On a phone gimbal, a finger lever turns the screw that clamps the balance slide. Datum: the screw's axis, at the floor of the recess in which the lever turns.

- Screw head: hexagon 5 mm across flats, 2 mm high, tapped M1.6 in its end. A keeper screw M1.6 x 3 with a head of 3.2 x 0.7 mm holds the lever on.
- Recess: 1.5 mm deep, 8.6 mm across round the screw.
- Swing: 150° from shut to open. The recess's end walls leave room for an arm between 0.25 and 4.15 mm to the outboard side of the axis.
- Along the shut lever, the housing's edge lies 14 mm from the axis and then drops away.
- Screw: pitch 0.5 mm, 186 N when shut, about 110 N mm to turn.
- The shut position must be resettable as parts wear, in steps of 0.05 mm of screw travel or less.
- 50,000 a year, worked by bare fingers.

Wear is taken up by refitting the lever at another angle. A plain hexagon socket would give 60° steps, or 0.083 mm of screw travel, which is too coarse. Two hexagons turned by 30° make a twelve-point socket with steps of 0.042 mm. At 4.96 mm across flats it presses onto the 5 mm head without play.

The lever is moulded in 30% glass-filled nylon. Its hub is 8.2 mm across, to turn in the 8.6 mm recess, and 3.7 mm high. Above the socket 1 mm of material remains for the keeper screw, whose head sinks into the top.

The arm is a blade 3.7 mm thick, set to one side of the axis so that its flanks meet the recess's walls at both ends of the swing. It reaches 25 mm. Beyond the housing's edge it drops 6.6 mm to form a paddle for the finger. Pressed about 21 mm out, 110 N mm takes some 5 N.

The model, in CadQuery:

```python
"""Balance lever. Its twelve-point socket is pressed on the clamp screw, without backlash, in steps of 30 degrees, each of which takes up 0.04 of wear or creep. z = 0 is the lever's underside, 0.1 above the recess's floor."""

from math import cos, radians, tan
import cadquery as cq

DRAFT, FINE = 1, 0.6  # degrees: usual, and on faces that fit
LEVER_H = 3.7
LEVER_L = 25
SCREW_AF = 5
SCREW_HEAD = 2
KEEPER_D = 1.6
KEEPER_Z = 3


def turned(points):
    """Revolves (radius, z) points about z."""
    return cq.Workplane("XZ").polyline(points).close().revolve(360, (0, 0), (0, 1))


def post(d, z0, z1, draft=DRAFT):
    """A drafted boss or cored hole, d across at z0."""
    return turned([(0, z0), (d / 2, z0), (d / 2 - abs(z1 - z0) * tan(radians(draft)), z1), (0, z1)])


def hexagon(flats, z0, z1):
    return cq.Workplane("XY", origin=(0, 0, z0)).polygon(6, flats / cos(radians(30))).extrude(z1 - z0)


paddle = (
    cq.Workplane("XZ", origin=(0, 4.2, 0))
    .polyline([(0, 0), (13.5, 0), (17.4, -6.6), (LEVER_L, -6.6), (LEVER_L, LEVER_H), (0, LEVER_H)])
    .close()
    .extrude(4)
    .edges("|Y")
    .filter(lambda e: e.Center().x > 1)
    .fillet(1.6)
)
paddle = paddle.intersect(
    cq.Workplane("XY", origin=(0, 2.25, -6.6))
    .rect(2 * LEVER_L - 0.1, 3.7)
    .extrude(LEVER_H + 6.6, taper=FINE)
)

socket = hexagon(SCREW_AF - 0.04, 0, SCREW_HEAD - 0.1)

lever = (
    post(8.2, 0, LEVER_H)
    .union(paddle)
    .cut(socket)
    .cut(socket.rotate((0, 0, 0), (0, 0, 1), 30))
    .cut(post(KEEPER_D + 0.2, 0, LEVER_H, draft=0))
    .cut(post(4.8, LEVER_H, KEEPER_Z - 0.1, draft=20))
)

result = lever
```
